Design the last gear of a robot car's drive together with the shaft that carries its wheel, 200,000 a year. Heights count inward from the gearbox's outer face: a 9-tooth nylon pinion (module 0.6, shift +0.4, 11.25 mm away) has teeth from 1.5 to 6.1 mm and must be slowed from 186 to 60 rpm; an 8.8 mm housing boss with a 6.65 mm bore, narrowing 0.5° outward, runs from 3.35 to −0.5 mm; a 2 × 13.8 mm steel pin, fixed in this part, ends at 12.4 mm in a second bearing and carries an idling gear that ends at 5.35 mm; another gear passes at 6.1 mm. Outside, the shaft fits hobby wheels (5.5 mm, flats 3.7 mm apart, 8.5 mm long) and takes 4.2 mm of a 2 mm thread-forming screw; the tyre loads it with 5 N at −12.3 mm, and torque is 0.078 N m, or 0.32 in a rare stall.

Slowing 186 rpm to 60 with a 9-tooth pinion takes 28 teeth. A shift of −0.15 makes up the 11.25 mm centres. The gear and shaft are one acetal moulding, so no joint between them has to carry the 0.32 N m of a stall.

The toothed rim is 4 mm wide, but the web is only 1.5 mm. The hollow on its outer side takes in the housing's boss, so part of the bearing sits inside the toothed rim instead of adding to the height. The journal is 6.5 mm across and follows the bore's taper.

The steel pin goes 6.6 mm deep, held by three crush ribs that forgive scatter in the bore. The screw's pilot hole comes 5.5 mm from the other end, which leaves 1.6 mm of solid acetal between them. Where the shaft leaves the journal, the tyre's load gives 5 × 11.65 = 58 N mm on a modulus of about 10 mm³, or 6 MPa. The mould parts at the gear's back, so no seam crosses the journal or the flats.

CAD program (FreeCAD, mm):

```python
"""Output gear. The last wheel and the shaft in one; z = 0 is the back of the wheel's rim."""

import FreeCAD as App
import Part
from FreeCAD import Vector
from math import acos, cos, pi, radians, sin, sqrt, tan

DRAFT = 0.5
SLOPE = tan(radians(DRAFT))
LEAD_IN, SMALL_LEAD_IN = 0.3, 0.2
SMALL_ROOT_R = 0.3
OUTPUT_MODULE = 0.6
PRESSURE_ANGLE = 20
BACKLASH = 0.1
OUTPUT_WHEEL = (28, OUTPUT_MODULE, -0.15, 1.1, 1.1)  # count, module, shift, addendum, dedendum; shift, addendum and dedendum in modules
COLLAR_H = 0.5
PILOT_D = 1.6
PIN_D, PIN_L = 2, 13.8  # DIN 5402 needle rollers
SOCKET_PLAY = 0.06
OUTPUT_PIN_TOP = 12.4
END_PLAY = 0.15
FIRST_W, SECOND_W, THIRD_W, OUTPUT_W = 1.2, 1.2, 2.1, 4
FIRST_GAP, SECOND_GAP, THIRD_GAP = 0.6, 0.8, 0.5  # under each wheel; 0.25 or more is left when the gears float toward each other
FIRST_Z = 12
SECOND_Z = FIRST_Z - FIRST_W - FIRST_GAP
THIRD_Z = SECOND_Z - SECOND_W - SECOND_GAP
OUTPUT_Z = THIRD_Z - THIRD_W - THIRD_GAP
THRUST_H = 0.2
WEB_D, WEB_DEPTH, WEB_T = 12.2, 0.4, 1.5  # the output wheel is cored from both faces
WEB_Z = OUTPUT_Z - WEB_DEPTH
SHAFT_D, SHAFT_FLATS, SHAFT_L = 5.5, 3.7, 8.5
SHAFT_PILOT_L = 5.5  # takes the wheel screw
JOURNAL_D = 6.5
SHOULDER_D = 8.4
BEARING_TOP = WEB_Z - WEB_T - THRUST_H - END_PLAY
JOURNAL_L = BEARING_TOP + COLLAR_H + 2 * END_PLAY
OUTPUT_BORE_L = WEB_Z - (OUTPUT_PIN_TOP - PIN_L)
PIN_RIBS, PIN_RIB_W, PIN_RIB_GRIP = 3, 0.4, 0.08  # crush ribs hold the pin, which is pressed to the bore's floor


def polar(radius, angle):
    return Vector(radius * cos(angle), radius * sin(angle), 0)


def spline(points):
    curve = Part.BSplineCurve()
    curve.interpolate(points)
    return curve.toShape()


def edges_at(shape, z):
    """The edges that lie flat at that height."""
    return [e for e in shape.Edges if abs(e.BoundBox.ZMin - z) < 0.01 and abs(e.BoundBox.ZMax - z) < 0.01]


def flatted(diameter, flats):
    """A circle with two flats that face along x."""
    r, x = diameter / 2, flats / 2
    y = sqrt(r**2 - x**2)
    return Part.Face(Part.Wire([
        Part.Arc(Vector(x, y, 0), Vector(0, r, 0), Vector(-x, y, 0)).toShape(),
        Part.LineSegment(Vector(-x, y, 0), Vector(-x, -y, 0)).toShape(),
        Part.Arc(Vector(-x, -y, 0), Vector(0, -r, 0), Vector(x, -y, 0)).toShape(),
        Part.LineSegment(Vector(x, -y, 0), Vector(x, y, 0)).toShape(),
    ]))


def tip_radius(teeth):
    count, module, shift, addendum, dedendum = teeth
    return module * (count / 2 + shift + addendum)


def toothed(teeth, toward=0, gap=False):
    """Involute teeth with round roots; one tooth, or one gap, points at the angle toward."""
    count, module, shift, addendum, dedendum = teeth
    alpha, step = radians(PRESSURE_ANGLE), 2 * pi / count
    pitch = module * count / 2
    base, tip, root = pitch * cos(alpha), tip_radius(teeth), pitch - module * (dedendum - shift)
    thickness = module * (pi / 2 + 2 * shift * tan(alpha)) - BACKLASH / 2
    first = radians(toward) + (step / 2 if gap else 0)
    start = max(base, root + module / 2)
    radii = [start + (tip - start) * share for share in (0, 0.15, 0.4, 0.7, 1)]
    flank = [(r, thickness / (2 * pitch) + tan(alpha) - alpha - tan(acos(base / r)) + acos(base / r)) for r in radii]
    edges = []
    for tooth in range(count):
        middle = first + tooth * step
        rising = [polar(r, middle - half) for r, half in flank]
        falling = [polar(r, middle + half) for r, half in reversed(flank)]
        edges.append(spline(rising))
        edges.append(Part.LineSegment(rising[-1], falling[0]).toShape())
        edges.append(spline(falling))
        edges.append(Part.Arc(falling[-1], polar(root, middle + step / 2), polar(start, middle + step - flank[0][1])).toShape())
    return Part.Face(Part.Wire(edges))


def bore(diameter, depth, lead=LEAD_IN):
    """A cutter for a hole that runs down from z = 0, with a lead-in at its mouth."""
    hole = Part.makeCylinder(diameter / 2, depth - lead, Vector(0, 0, -depth))
    mouth = Part.makeCone(diameter / 2, diameter / 2 + lead, lead, Vector(0, 0, -lead))
    return hole.fuse(mouth)


def gear_wheel(teeth, toward, width):
    """A wheel that hangs from z = 0, its tips chamfered on the back, which goes into mesh first."""
    wheel = toothed(teeth, toward, gap=True).extrude(Vector(0, 0, -width))
    r = tip_radius(teeth) + LEAD_IN
    blank = Part.Face(Part.makePolygon([
        Vector(0, 0, -width),
        Vector(r, 0, -width),
        Vector(r, 0, -2 * LEAD_IN),
        Vector(r - 2 * LEAD_IN, 0, 0),
        Vector(0, 0, 0),
        Vector(0, 0, -width),
    ]))
    return wheel.common(blank.revolve(Vector(0, 0, 0), Vector(0, 0, 1), 360))


length = OUTPUT_Z + SHAFT_L
web_bottom = -WEB_DEPTH - WEB_T
journal_top = web_bottom - THRUST_H
journal_bottom = journal_top - JOURNAL_L

gear = gear_wheel(OUTPUT_WHEEL, 0, OUTPUT_W)
# Both faces are cored down to the web; the bearing's boss enters the one, the end of the idling gear the other
gear = gear.cut(Part.makeCylinder(WEB_D / 2, WEB_DEPTH, Vector(0, 0, -WEB_DEPTH)))
gear = gear.cut(Part.makeCylinder(WEB_D / 2, OUTPUT_W, Vector(0, 0, web_bottom - OUTPUT_W)))
gear = gear.makeFillet(SMALL_ROOT_R, edges_at(gear, -WEB_DEPTH) + edges_at(gear, web_bottom))

shoulder = Part.makeCylinder(SHOULDER_D / 2, THRUST_H, Vector(0, 0, journal_top))
journal = Part.makeCone(JOURNAL_D / 2 - JOURNAL_L * SLOPE, JOURNAL_D / 2, JOURNAL_L, Vector(0, 0, journal_bottom))
journal = journal.makeChamfer(END_PLAY, edges_at(journal, journal_bottom))
gear = gear.fuse(shoulder).fuse(journal).removeSplitter()

shaft = flatted(SHAFT_D, SHAFT_FLATS)
shaft.translate(Vector(0, 0, -length))
gear = gear.fuse(shaft.extrude(Vector(0, 0, length - OUTPUT_W))).removeSplitter()
shaft_root = [e for e in edges_at(gear, journal_bottom) if e.BoundBox.XLength < SHAFT_D]
gear = gear.makeFillet(SMALL_ROOT_R, shaft_root)
gear = gear.makeChamfer(LEAD_IN, edges_at(gear, -length))

pin_bore = bore(PIN_D + SOCKET_PLAY, OUTPUT_BORE_L)
pin_bore.translate(Vector(0, 0, -WEB_DEPTH))
gear = gear.cut(pin_bore)

rib_r, rib_y = (PIN_D - PIN_RIB_GRIP) / 2, PIN_RIB_W / 2
rib_in, rib_out = sqrt(rib_r**2 - rib_y**2), PIN_D / 2 + PIN_RIB_W / 2
rib_z = -WEB_DEPTH - OUTPUT_BORE_L
rib_arc = Part.Arc(Vector(rib_in, -rib_y, rib_z), Vector(rib_r, 0, rib_z), Vector(rib_in, rib_y, rib_z)).toShape()
rib_sides = Part.makePolygon([
    Vector(rib_in, rib_y, rib_z),
    Vector(rib_out, rib_y, rib_z),
    Vector(rib_out, -rib_y, rib_z),
    Vector(rib_in, -rib_y, rib_z),
])
rib = Part.Face(Part.Wire([rib_arc] + rib_sides.Edges)).extrude(Vector(0, 0, OUTPUT_BORE_L - 2 * LEAD_IN))
for i in range(PIN_RIBS):
    gear = gear.fuse(rib.rotated(Vector(0, 0, 0), Vector(0, 0, 1), i * 360 / PIN_RIBS))
gear = gear.removeSplitter()

# The pilot is entered from underneath
pilot = bore(PILOT_D, SHAFT_PILOT_L, lead=SMALL_LEAD_IN)
pilot.rotate(Vector(0, 0, 0), Vector(1, 0, 0), 180)
pilot.translate(Vector(0, 0, -length))
gear = gear.cut(pilot)

result = gear.removeSplitter()
Part.show(result)
```
